A conveyor belt returns over a tail roller whose axle stands still, and which is shifted to tension and steer the belt. Design that axle, for 200 machines a year with one in each. Dimensions in mm from the middle of the roller, heights from its axis.

- Two ball bearings 20 × 42 × 12 inside the roller, their outer faces at 252 to each side, each held by a 20 × 1.2 circlip.
- Side rails with inner faces at 257. Each has a horizontal slot 12 high, open at the rail's end, its middle 3.5 below the roller's axis, and a hollow behind it up to 295.
- The axle must slide along the slots without turning.
- An M8 screw in each rail, at 277 and on the slot's middle line, pulls that end lengthwise.
- Belt pull: 600 N in all.

The two ends move separately, so each has to be guided and pulled by itself. The axle is turned from bright S235 bar, 574 mm long, and zinc plated with the seats masked.

Between the bearings it is 24 mm thick, the size of the bar, which gives each inner ring a 2 mm shoulder. A 22 mm middle would be too low: the ring's own corner radius, 0.6 mm or more, would leave 0.4 mm of its 1 mm shoulder at most, and bearing tables ask for a shoulder diameter of at least 23.2 mm. The seats are 19.99 mm, so the bearings slide on, and grooves of 19 mm take the circlips.

Outside the bearings two flats are milled to a tongue 11.8 high, with 0.2 mm of play in the slot; they stop the axle from turning. The tongue lies 3.5 mm below the axis, as the slots do. An M8 thread crosses it at 277, with nearly 19 mm of length in the steel.

Each end carries 300 N. At the circlip groove the lever is 25 mm and the section modulus 673 mm³: 11 MPa. The tongue's root sees about the same.

CAD program (CadQuery, mm):

```python
"""Tail axle. Along z, y up; its tongues slide in the rails, and the jack screws cross them."""

import cadquery as cq

B6004 = (20, 42, 12, 27)
LEAD = 0.5
BELT_W = 500
HEIGHT = 750
P = 40  # 40-series profile, slot 8
INNER = BELT_W / 2 + 7  # the side rails' inner faces
RAIL_Y = INNER + P / 2
RAIL_Z = HEIGHT - P
BELT_T = 2
EDGE_T = 1
ROLLER_D = 64
ROLLER_L = BELT_W + 10
ROLLER_Z = HEIGHT - EDGE_T - BELT_T - ROLLER_D / 2
AXLE_D = 24  # the inner rings need a shoulder of 23.2 or more
AXLE_END = RAIL_Y + 10
TAKE_UP_Z = RAIL_Z + 1.5
TAKE_UP_W = 12

r, clip, drop = (B6004[0] - 0.01) / 2, ROLLER_L / 2 - 3, TAKE_UP_Z - ROLLER_Z
half = [
    (AXLE_D / 2, clip - B6004[2]),
    (r, clip - B6004[2]),
    (r, clip),
    (9.5, clip),
    (9.5, clip + 1.3),
    (r, clip + 1.3),
    (r, AXLE_END - LEAD),
    (r - LEAD, AXLE_END),
    (0, AXLE_END),
]
axle = (
    cq.Workplane("XZ")
    .polyline([(u, -z) for u, z in half[::-1]] + half)
    .close()
    .revolve(360, (0, 0, 0), (0, 1, 0))
)

tongue = AXLE_END - (INNER - 0.5)
for s in (-1, 1):
    for flat in (-1, 1):
        y = drop + flat * (TAKE_UP_W / 2 - 0.1 + AXLE_D / 2)
        axle = axle.cut(
            cq.Workplane("XY")
            .box(AXLE_D, AXLE_D, tongue)
            .translate((0, y, s * (AXLE_END - tongue / 2)))
        )

axle = (
    axle.copyWorkplane(cq.Workplane("YZ", origin=(AXLE_D / 2, 0, 0)))
    .pushPoints([(drop, -RAIL_Y), (drop, RAIL_Y)])
    .hole(8, AXLE_D)
)

result = axle
```
